The base of a welding cell is a welded frame with a front and a rear rail. This member joins the two rails, and the deck or floor sheet lies on it.

- The rails are 60 mm square, and their facing sides are 2,030 mm apart.
- Its top must lie flush with the rails' tops, so that a flat sheet can be welded over all of them.
- Worst load: 850 N downward, 750 mm from the front rail's inner face. This is half of a loaded pallet and its lift.
- Sag under that load: at most 2.5 mm.
- Indoor use, in a painted frame.
- 180 are needed a year, nine to a frame.

The member has to span 2,030 mm, meet two 60 mm rails flush and carry 850 N off-centre.

Square S235 tube of 60 x 60 x 3 does this with one saw cut at each end. It has the rails' own height, so top and bottom both line up without packing.

Taking the ends as hinged, the bending moment is 850 x 750 x 1,280 / 2,030 = 402 Nm. The section modulus is 12,400 mm³, so the stress is 32 MPa. The sag is about 1.7 mm, and the welded ends will reduce it. Stiffness therefore sets the section, not strength.

There are no holes: everything that rests on the tube is welded to it or fixed to the sheet above. One plain length then serves all nine places in the frame. It is powder coated together with the frame after welding.

The part in OpenSCAD (millimetres):

```openscad
// Base cross tube.

$fn = 96;

CELL_D = 2150;
TUBE = 60;
LIGHT_WALL = 3;
CROSS_L = CELL_D - 2 * TUBE;

module tube(width, height, wall, length) {
    inner = [width - 2 * wall, height - 2 * wall];
    linear_extrude(length, center = true)
        difference() {
            offset(r = wall) square(inner, center = true);
            square(inner, center = true);
        }
}

rotate([90, 0, 0])
    tube(TUBE, TUBE, LIGHT_WALL, CROSS_L);
```
